On a robot's arm, a sprung carriage takes up the slack of a hose, sliding on two 12 mm rods that lie 44 mm apart and 22 mm above the 3 mm sheet floor of a box. One of these blocks holds the rods at each end, 340 mm from face to face, and the rods should need no fastening of their own. The springs round the rods are 18 mm across, and the pair pushes on a block with 55 N at rest and up to 160 N drawn out. M6 nuts, pressed into the floor from below, take the blocks' screws. The hose's conduit passes over the blocks 46 mm above the floor; make 800 a year.

The load is small: 160 N acting 22 mm above the floor tips the block with 3.5 N m. A plain piece of 6061 bar does the job, sawn to 20 x 100 x 32 mm, then drilled and reamed, with no milled shape at all.

The rods sit in blind holes, 12 mm deep. Once both blocks are screwed down, the rods are trapped between them and need no screws or clips. The 20 mm thickness leaves over 4 mm behind the drill's point.

The block is 32 mm high, which leaves 4 mm above the rods, backs the whole 18 mm spring, and stays 14 mm below the conduit.

Two 6.6 mm holes run down through the block, 76 mm apart, outside the rods and nearly 7 mm clear of them. Their M6 screws go in from above, so the whole slide can be taken out of the open box. Strap the two blocks together before loosening the screws: even at rest the springs push them apart with 55 N, and nothing else keeps them on the rods. Both ends use the same block, turned round.

CAD program (CadQuery, mm):

```python
"""Rod block."""

import cadquery as cq

CLEAR = {3: 3.4, 4: 4.5, 5: 5.5, 6: 6.6, 8: 9, 10: 11, 12: 13.5, 16: 17.5, 24: 26}

GUIDE_ROD_D, GUIDE_RODS, GUIDE_SEAT = 12, [(-22, 22), (22, 22)], 12
ROD_BLOCK = (20, 100, 32)

long, wide, high = ROD_BLOCK
part = (
    cq.Workplane("XY", origin=(-long / 2, 0, 0))
    .box(long, wide, high, centered=(True, True, False))
    .faces(">Z")
    .workplane(origin=(-long / 2, 0, high))
    .pushPoints([(0, y) for y in (-38, 38)])
    .hole(CLEAR[6])
)

# reamed right down to the drill's point
for y, z in GUIDE_RODS:
    rod = (
        cq.Workplane("XY", origin=(0, y, z))
        .polyline([
            (0, 0),
            (0, GUIDE_ROD_D / 2),
            (-GUIDE_SEAT, GUIDE_ROD_D / 2),
            (-GUIDE_SEAT - 0.3 * GUIDE_ROD_D, 0),
        ])
        .close()
        .revolve(360, (0, 0, 0), (1, 0, 0))
    )
    part = part.cut(rod)

result = part
```
